A turret punch press needs the fixed lower cutter for a 41.76 mm round punch. Heights are from the floor of the holder's pocket; everything is centred on the pocket's axis.

- Pocket: takes a die of outside diameter 88.90 mm, +0/-0.02. Pocket and clamp screw act on it up to 20 mm.
- Sheet line: 30.0 mm, ±0.05. The punch stops at 27.5 mm.
- Slugs drop through the floor, whose passage takes the station's largest, 50.8 mm.
- Work: 2.0 mm mild steel and 1.5 mm stainless, in punching oil, at 300 hits a minute. The worst hit puts 102 kN downwards on the cutting edge.
- Resharpening takes at least 1.2 mm off the top in all; shims restore the height.
- Sheet edges sagging 5 mm must slide up and over, also after resharpening.
- Quantity: 3,000 a year, in batches with various openings.

The edge must stay sharp under 102 kN, and slugs must drop clear. D2 tool steel, through hardened, gives the wear resistance. Batches with changing openings suit turning from bar, then grinding seat, top, wall and land.

The opening is 42.16 mm: the punch plus 0.41 mm, or 20% of 2.0 mm sheet. Its land is 3.5 mm deep, so 1.5 mm can be ground away and 2.0 mm remains. A 30 degree cone under it backs the edge, where a square step would leave a thin lip. The bore then widens to 44.5 mm and to 52 mm at the foot, so it never narrows on the slug's way down.

Outside, a 7.5 mm high ramp lifts sagging sheet; 6.0 mm is left after full sharpening. A 5 mm radius leads onto the top. The wall stays plain to 22.2 mm for the clamp, and a 1 mm chamfer starts it in the pocket. The cutting edge gets no chamfer.

The model, in OpenSCAD:

```openscad
// Die.

$fn = 180;

IN = 25.4;

POCKET_D = 88.9;  // thick turret die holder C
PLAY = 0.01;  // the wall lies in the middle of its +0/-0.02
OUTSIDE_D = POCKET_D - PLAY;
HEIGHT = 30;
PUNCH_D = 1.644 * IN;
CLEARANCE = 0.016 * IN;  // on the diameter, for 2 mm mild steel or 1.5 mm stainless
OPENING_D = PUNCH_D + CLEARANCE;
LAND_DEPTH = 3.5;  // 1.5 of it may be ground away in sharpening
RELIEF_D = 44.5;  // the slug falls free here
BACKING_ANGLE = 30;  // from the axis: the cone from land to relief, which backs the cutting edge
BACKING_R = 2;  // blends that cone into the relief
OUTLET_D = 52;  // clears the station's largest slug
OUTLET_DEPTH = 8;
ROOT_R = 0.8;  // the outlet's inside corner, against quench cracks
EDGE_BREAK = 0.3;  // mouths of relief and outlet
LEAD_IN = 1;  // starts the die in the holder's pocket
RAMP_HEIGHT = 7.5;  // the sheet rides up this slope
RAMP_ANGLE = 40;  // from the axis
CROWN_R = 5;  // blends the ramp into the top face
SHOULDER_R = 0.8;  // blends the ramp into the wall
LAND_Z = HEIGHT - LAND_DEPTH;
RELIEF_Z = LAND_Z - (RELIEF_D - OPENING_D) / 2 / tan(BACKING_ANGLE);
SHOULDER_Z = HEIGHT - RAMP_HEIGHT;
CROWN_D = OUTSIDE_D - 2 * RAMP_HEIGHT * tan(RAMP_ANGLE);

// Arc of radius r that rounds corner b on the way from a to c.
function fillet(a, b, c, r, steps = 12) =
    let (
        u = (a - b) / norm(a - b),
        v = (c - b) / norm(c - b),
        half = acos(u * v) / 2,
        centre = b + (u + v) / norm(u + v) * r / sin(half),
        first = b + u * r / tan(half) - centre,
        start = atan2(first[1], first[0]),
        turn = sign(cross(v, u)) * (180 - 2 * half)
    )
    [for (i = [0 : steps])
        centre + r * [cos(start + turn * i / steps), sin(start + turn * i / steps)]];

module half_section() {
    shoulder = [OUTSIDE_D / 2, SHOULDER_Z];
    crown = [CROWN_D / 2, HEIGHT];
    rim = [OPENING_D / 2, HEIGHT];
    land = [OPENING_D / 2, LAND_Z];
    backing = [RELIEF_D / 2, RELIEF_Z];
    relief = [RELIEF_D / 2, OUTLET_DEPTH];
    root = [OUTLET_D / 2, OUTLET_DEPTH];
    outlet = [OUTLET_D / 2, 0];

    polygon(concat(
        // Body: seat, wall, ramp and top face
        [[OUTSIDE_D / 2 - LEAD_IN, 0], [OUTSIDE_D / 2, LEAD_IN]],
        fillet([OUTSIDE_D / 2, 0], shoulder, crown, SHOULDER_R),
        fillet(shoulder, crown, rim, CROWN_R),

        // Slug passage: land, backing cone, relief and outlet; the land's top rim is the cutting edge and stays sharp
        [rim, land],
        fillet(land, backing, relief, BACKING_R),
        [relief + [0, EDGE_BREAK], relief + [EDGE_BREAK, 0]],
        fillet(relief, root, outlet, ROOT_R),
        [outlet + [0, EDGE_BREAK], outlet + [EDGE_BREAK, 0]]
    ));
}

rotate_extrude() half_section();
```
